The front drum of a robot's main track has a toothed wheel at each end. This is the inner one, which also stops the belt from walking inward. Distances run outward from the robot's middle plane.

- T10 belt, 42 teeth round the wheel. Its edge runs at 16 mm, its back at 67.8 mm radius, and rubber lugs start 1 mm from the edge.
- Shaft 17 mm, with a 5 mm key, 16 mm long, centred at 42.7 mm. A circlip holds the hub at 33.7 mm.
- A tube, 125 mm outside and 122 mm inside, starts at 31.75 mm and joins the two wheels.
- A fixed housing, 36 mm across, reaches to 19 mm. A cable passes round it within 56 mm of the axis, then leaves to the rear across the wheel's inner face, where its side is at 13.25 mm.
- Fixed parts between the two front drums end at 13 mm. Behind the wheel, a fixed wall stands 68 mm from the axis, and the belt tensioner's beam comes within 68.5 mm of it.
- Torque up to 24 N·m. Grit and water. Twenty a year.

Only 3 mm lies between the fixed parts and the belt. The guiding flange is 1.7 mm thick, with 1 mm of air to the fixed parts and 0.3 mm to the belt. At 135 mm across it stays 0.3 mm below the belt's back, clear of the lugs, and 0.5 mm short of the wall behind it. The cable leaves past the flange with only 0.75 mm of air, so it must be drawn taut and tied, or the turning flange will chafe it.

The toothed rim is 16 mm wide with a 120 mm bore, so housing and cable have room inside it. The 3 mm web sits behind them and has six 32 mm holes to save mass. A 121.7 mm spigot enters the tube and leaves 0.15 mm all round for adhesive.

The hub is 18 mm long, to hold the whole key. If this wheel took all the torque, the key would press with 24,000 / 8.5 / (11 × 2) = 128 MPa, which 6061-T6 stands. The wheel is turned from a slug and its keyway broached. The belt grooves are milled down to the flange.

The part in CadQuery (millimetres):

```python
"""Guide wheel. The front drum's inner wheel, with the flange that guides the belt.

z points outward; z = 0 is the flange's belt side, 15.7 mm from the robot's middle plane.
"""

from math import hypot, radians, tan
import cadquery as cq

LEAD = 0.5  # lead-in chamfer
PULLEY_TEETH = 42
PULLEY_D = 131.6
GROOVE_W, GROOVE_DEPTH, GROOVE_FLANK = 6.2, 3.2, 20
GROOVE_R = 2.05  # round groove corners
KEY = {12: (4, 2.5, 1.8), 17: (5, 3, 2.3)}  # DIN 6885: width, depth in shaft, depth in hub
SHAFT_D = 17
DRUM_RIM_W, DRUM_RIM_BORE, DRUM_SPIGOT_BORE, DRUM_WEB_Z, DRUM_WEB_T = 16, 120, 117, 18, 3
DRUM_HUB_D, DRUM_HUB_L = 28, 18
DRUM_HOLES = (6, 32, 38)
SHELL_D = 125
SHELL_WALL = 1.5
SHELL_GLUE = 0.15
GUIDE_FLANGE_D, GUIDE_FLANGE_T = 135, 1.7


def broken(points):
    """A line of (r, z) corners; a third number is the corner's chamfer."""
    out = []
    for k, p in enumerate(points):
        if len(p) == 2:
            out.append(p)
            continue
        for q in (points[k - 1], points[(k + 1) % len(points)]):
            f = p[2] / hypot(q[0] - p[0], q[1] - p[1])
            out.append((p[0] + f * (q[0] - p[0]), p[1] + f * (q[1] - p[1])))
    return out


def belt_grooves():
    """The gaps between a pulley's teeth, the first on +x."""
    outer, floor, slope = PULLEY_D / 2 + 1, PULLEY_D / 2 - GROOVE_DEPTH, tan(radians(GROOVE_FLANK))
    wide, narrow = GROOVE_W / 2 + slope, GROOVE_W / 2 - GROOVE_DEPTH * slope
    profile = (
        cq.Sketch()
        .polygon([(floor, -narrow), (outer, -wide), (outer, wide), (floor, narrow), (floor, -narrow)])
        .vertices("<X")
        .fillet(GROOVE_R)
    )
    groove = cq.Workplane("XY").placeSketch(profile).extrude(DRUM_RIM_W).val()
    return cq.Workplane("XY").polarArray(0, 0, 360, PULLEY_TEETH).eachpoint(lambda loc: groove.moved(loc))


def hub_keyway(d):
    """DIN 6885 keyway through a hub, toward +x."""
    width, _, depth = KEY[d]
    return cq.Workplane("XY").box(d / 2 + depth, width, 200, centered=(False, True, True))


def drum_section():
    web, spigot, start = DRUM_WEB_Z + DRUM_WEB_T, SHELL_D / 2 - SHELL_WALL - SHELL_GLUE, -GUIDE_FLANGE_T
    rim = [(GUIDE_FLANGE_D / 2, start, 0.3), (GUIDE_FLANGE_D / 2, 0, 0.3), (PULLEY_D / 2, 0)]
    return [(DRUM_RIM_BORE / 2, start, LEAD), *rim, (PULLEY_D / 2, DRUM_RIM_W, 0.3), (spigot, DRUM_RIM_W), (spigot, web, LEAD), (DRUM_HUB_D / 2, web),
            (DRUM_HUB_D / 2, DRUM_WEB_Z + DRUM_HUB_L, LEAD), (SHAFT_D / 2, DRUM_WEB_Z + DRUM_HUB_L, LEAD), (SHAFT_D / 2, DRUM_WEB_Z, 0.3),
            (DRUM_SPIGOT_BORE / 2, DRUM_WEB_Z), (DRUM_SPIGOT_BORE / 2, DRUM_RIM_W - 1), (DRUM_RIM_BORE / 2, DRUM_RIM_W - 2.5)]


count, d, r = DRUM_HOLES
holes = cq.Workplane("XY").polarArray(r, 0, 360, count).circle(d / 2).extrude(100)

wheel = (
    cq.Workplane("XZ")
    .polyline(broken(drum_section()))
    .close()
    .revolve(360, (0, 0, 0), (0, 1, 0))
    .cut(belt_grooves())
    .cut(hub_keyway(SHAFT_D))
    .cut(holes)
)

result = wheel
```
